Please design the dry housing of a small research boat that runs just under water. We need one.

Measure from the front end. Each end is closed by a round plug with a spigot of 83.8 mm, 18 long, and a 90 mm lip that bears on your end face. Each spigot has two O-rings of 3 mm cord, in grooves with a floor of 79.2 mm, lying between 3.5 and 14.7 mm inside your end. The contents are 198 mm long and lie between the spigots; they slide in from the rear on a cradle rounded to 41 mm radius. Two rubber-lined clamps, 20 wide and made for 90 mm, grip the outside at 16 and 209 mm, with 200 N of hoop pull each.

It sees fresh water to 1 m, and at most 0.3 bar from inside. Students must be able to see water in it. Keep it under 350 g.

Seeing inside and the mass limit both point to acrylic. Stock tube of 90 x 4 mm fits the clamps outside and the cradle inside, and weighs about 300 g. Two spigots of 18 mm and 198 mm of contents with 1 mm to spare make 235 mm.

The bore of cast tube strays too much to seal on, so both ends are faced and bored on the lathe to 84 mm, 20 deep. The gap over the groove floor is then 2.4 mm, which squeezes the 3 mm cord by 20%. A free O-ring stands at 85.2 mm, so the mouth opens to 85.6 and tapers in over 2 mm, ahead of the first ring. Behind the seat a 3 mm cone leads back to the 82 mm bore and guides the cradle in.

The wall at the seats is 3 mm. Under a clamp, 200 N on 20 x 3 mm is 3.3 MPa. Pressure from inside pulls the other way, with only 0.03 x 42 / 3 = 0.4 MPa. There are no holes to start cracks.

CAD program (CadQuery, mm):

```python
"""Tube."""

import cadquery as cq

TUBE_OD = 90
TUBE_ID = 82
TUBE_LENGTH = 235
SEAT_D, SEAT_DEPTH, TUBE_LEAD, TUBE_LEAD_DEPTH = 84, 20, 0.8, 2  # the O-rings' seats are bored 1 a side
SEAT_RUN_OUT = 3  # leads the cradle into the bore


def half_section(*corners):
    """The section of a round piece about Z, from corners (radius, height)."""
    return cq.Workplane("XZ").polyline(corners).close()


end = [(TUBE_OD / 2, 0), (SEAT_D / 2 + TUBE_LEAD, 0), (SEAT_D / 2, TUBE_LEAD_DEPTH), (SEAT_D / 2, SEAT_DEPTH), (TUBE_ID / 2, SEAT_DEPTH + SEAT_RUN_OUT)]
tube = half_section(*end, *[(r, TUBE_LENGTH - z) for r, z in reversed(end)]).revolve(360, (0, 0, 0), (0, 1, 0))

result = tube
```
